At each end of a tethered walking robot, a carrier holds two 37 mm drive motors and hangs on a flat link that leads to a hinge. Measured from the point midway between the motors, with x along them and y towards the robot's end, the motors rest on its top face along y = 0; their clamps have screw points at x = ±34 and ±62, y = ±30, and 18 mm wide feet reaching y = ±35, a 3 mm peg from each motor points down at x = ±52.5, and the link, 25 mm wide, lies on the same face as far as y = -16, with 2.4 mm holes at x = ±5, y = -34 and -22. A cable clip needs a screw point at x = -8, y = 30, the link can bring 3.4 N m to its first screws, each motor twists by 2 N m and carries a wheel whose foot, at x = ±100, can strike the floor with 70 N, and two carriers are needed a year for dry use.

For the moments that come along the link, 2 mm of 6061-T6 is enough, but a foot that strikes alone calls for 3 mm. At the first link screws, 137 mm of width has a modulus of 91 mm³, and 3.4 N m gives 37 MPa if all of it works. The two motors' own reaction, up to 4 N m, can add 44 MPa. But the link is only 25 mm wide, so not all of the width works. At the link's end, y = -16, the 3.4 N m has fallen to 1.6; with the motors' 4 N m, and only the 50 mm between the clamps' feet at work (33 mm³), that makes 168 MPa.

A 70 N footfall bends the plate the other way, by 6.7 N m at x = 5. There 70 mm of sheet is left between the holes, with 47 mm³, which gives 142 MPa if both feet land together. Both stay below the 240 MPa that 6061-T6 bears before it yields.

Against one foot alone, only the link holds the plate, from y = -45 to -16. At the link's edge, x = 12.5, the foot brings 6.1 N m, and if just those 29 mm work (19 mm³), that makes about 320 MPa. The sheet beyond the link's end takes a share, but no sum here shows that it is enough. So the plate as drawn may bend for good, and must become 3 mm thick, which brings the 320 MPa down to about 140.

The clamps' feet set the 142 mm width and the outer edge at y = 35. The inner edge lies at y = -45, which leaves 11 mm of sheet beyond the first link screws.

A motor's 2 N m pulls on its peg with about 100 N, or 17 MPa on the hole's wall. Those holes are drilled to 3.1 mm for a close fit; the outline and the 2.4 mm screw holes are laser-cut. Both plates are alike, so each has the clip's hole, and two further pairs of link holes are spare.

CAD program (build123d, mm):

```python
"""End plate. The origin is on its underside, straight below the point midway between the motors; the motors lie on the face at z = 2."""

from build123d import *

PLATE_L, PLATE_CORNER = 142, 1
END_PLATE_T = 2
PLATE_INNER, PLATE_OUTER = 45, 35  # axle to the edge that faces a link, and to the robot's end
LINK_GAUGE = 10  # across each pair of screws
PLATE_ROWS = (34, 22, 10, -2)  # from the end axle; the last two rows are spare
METAL_HOLE = 2.4
SADDLE_X = (34, 62)
SADDLE_HOLES = 60
PEG_Z = 8
PEG_HOLE = 3.1
END_MOTOR_X, MIDDLE_MOTOR_X = 44.5, 55  # from x = 0 to a motor's front face; the second value is for another plate
RIBBON_CLIP_X = 8


def pairs(rows, gauge):
    """Two holes side by side in each row."""
    return [(side * gauge / 2, y) for y in rows for side in (-1, 1)]


SADDLE_POINTS = [(side * x, way * SADDLE_HOLES / 2) for side in (-1, 1) for x in SADDLE_X for way in (-1, 1)]
CLIP_POINT = (-RIBBON_CLIP_X, SADDLE_HOLES / 2)
END_PLATE_HOLES = SADDLE_POINTS + pairs([-y for y in PLATE_ROWS], LINK_GAUGE) + [CLIP_POINT]
END_PEGS, MIDDLE_PEGS = [pairs([0], 2 * (face + PEG_Z)) for face in (END_MOTOR_X, MIDDLE_MOTOR_X)]

with BuildPart() as plate:
    with BuildSketch():
        with Locations((0, (PLATE_OUTER - PLATE_INNER) / 2)):
            RectangleRounded(PLATE_L, PLATE_INNER + PLATE_OUTER, PLATE_CORNER)
        with Locations(END_PLATE_HOLES):
            Circle(METAL_HOLE / 2, mode=Mode.SUBTRACT)
    extrude(amount=END_PLATE_T)
    with Locations(END_PEGS):
        Hole(PEG_HOLE / 2)

result = plate.part
```
